- Closes an opening in the white top cover of a window cleaning robot. A remote control's infrared must reach a receiver behind it, and three status lamps must show clearly; the rest of the electronics should stay hidden.
- Seat: a rebate 1.5 deep with a ledge all round. It is 36.5 long, about 30 wide at its straight inner edge and about 47 at its widest, and ends in a shallow arc.
- A clear film, 0.25 thick, goes over the top and must end flush with the cover.
- Lamps: 3 mm across, in a row at 10 mm pitch, 21 from the inner edge. Their domes reach to 0.6 below the cover's surface.
- Outdoors in splashes, 0 to 40 °C.
- 50,000 a year.

Two kinds of light pull the material two ways. A black polycarbonate that passes infrared hides the board and still lets the remote through, but it would swallow the light of the lamps. So the lamps get holes of their own, 3.8 across, which leaves 0.4 mm round each dome. The film closes them against water.

The pane is 1.25 thick: with the film that fills the 1.5 mm rebate. Its outline stays about 0.3 mm inside the rebate all round, and about 1.5 mm of its edge rests on the ledge, enough for a bond.

It is injection moulded, with a flat polished cavity for the visible face. The edge and the holes both have 3 degrees of draft from the core side, so the face comes out clean and no slide is needed.

The model, in CadQuery:

```python
"""Lamp window."""

import math
import cadquery as cq

WINDOW_Y0, WINDOW_Y1, WINDOW_TIP_Y, WINDOW_HALF0, WINDOW_HALF1 = 71, 102, 107, 15, 23.5
WINDOW_T = 1.5
LAMP_Y = 92
LAMP_PITCH = 10
FILM_T = 0.25
LAMP_HOLE_D = 3.8


def tan(degrees):
    return math.tan(math.radians(degrees))


def peg(d, root, tip, angle):
    """A boss or core pin, d across at its tip, that thickens toward its root."""
    length = abs(tip - root)
    return cq.Solid.makeCone(
        d / 2 + length * tan(angle),
        d / 2,
        length,
        cq.Vector(0, 0, root),
        cq.Vector(0, 0, math.copysign(1, tip - root)),
    )


def window_plan():
    far = WINDOW_Y1 - WINDOW_Y0
    return (
        cq.Sketch()
        .segment((-WINDOW_HALF0, 0), (WINDOW_HALF0, 0))
        .segment((WINDOW_HALF0, 0), (WINDOW_HALF1, far))
        .arc((WINDOW_HALF1, far), (0, WINDOW_TIP_Y - WINDOW_Y0), (-WINDOW_HALF1, far))
        .segment((-WINDOW_HALF1, far), (-WINDOW_HALF0, 0))
        .assemble()
        .vertices()
        .fillet(1.5)
        .reset()
    )


pane = (
    cq.Workplane("XY")
    .placeSketch(window_plan())
    .extrude(WINDOW_T - FILM_T, taper=3)
    .mirror("XY")
)

pin = peg(LAMP_HOLE_D, FILM_T - WINDOW_T, 0, 3)
lamp_holes = (
    cq.Workplane("XY", origin=(0, LAMP_Y - WINDOW_Y0, 0))
    .rarray(LAMP_PITCH, 1, 3, 1)
    .eachpoint(lambda loc: pin.moved(loc), useLocalCoordinates=True)
)

result = pane.cut(lamp_holes)
```
